Please design the support that stands on the kitchen floor beneath a dresser's cupboard floor. There are two in each dresser, so 80 a year.

The cupboard floor's underside is 78 mm above the ground. It is 22 mm thick and has three holes for 4 by 60 screws over each support, at 100, 275 and 450 mm behind the front frame's face. The outer two are slots, because that floor swells from front to back. The bottom rail's rear face is at 22 mm and the back panel's front face at 541 mm; keep clear of both.

Each support takes up to 400 N downward, when the whole load stands over it. When the dresser is dragged sideways, its foot also sees 120 N across its length. The ground may be damp from mopping.

I use a plain pine block, 44 wide, 78 high and 480 long, lying front to back. It runs from 35 to 515 mm, clear of the rail by 13 and of the back by 26, and carries the floor over nearly its whole depth.

Dragging decides the width. With 120 N at the foot, 78 mm below the joint, the block tries to roll about its top edge. The screws stand 22 mm from that edge, so each takes 120 × 78 / 22 / 3, about 140 N, which is a light load for a 4 mm screw with 38 mm of thread in pine.

The three pilots are 2.8 mm in diameter and 39 deep, on the centreline. The grain runs along the block, so its length hardly changes and the slots above do the moving. It needs only a crosscut and three holes. The pine is left bare, so a floor that stays wet would stain its foot.

The part in CadQuery (millimetres):

```python
"""Bearer."""

import cadquery as cq


def row(count, pitch):
    return [(k - (count - 1) / 2) * pitch for k in range(count)]


T = 22  # thickness of the cupboard floor, which the screws pass through
LONG_SCREW = (4, 60)
PILOT = {4.5: 3, 4: 2.8, 3.5: 2.5, 3: 2, 2.5: 1.8}
DEPTH = 550
FLOOR_Z = 78
FLOOR_SCREW_Y = [DEPTH / 2 + y for y in row(3, 175)]
BEARER_W = 44
BEARER_L = 480

result = (
    cq.Workplane("XY", origin=(0, DEPTH / 2, 0))
    .box(BEARER_W, BEARER_L, FLOOR_Z, centered=(True, True, False))
    .copyWorkplane(cq.Workplane("XY", origin=(0, 0, FLOOR_Z)))
    .pushPoints([(0, y) for y in FLOOR_SCREW_Y])
    .circle(PILOT[LONG_SCREW[0]] / 2)
    .cutBlind(-(LONG_SCREW[1] - T + 1))
)
```
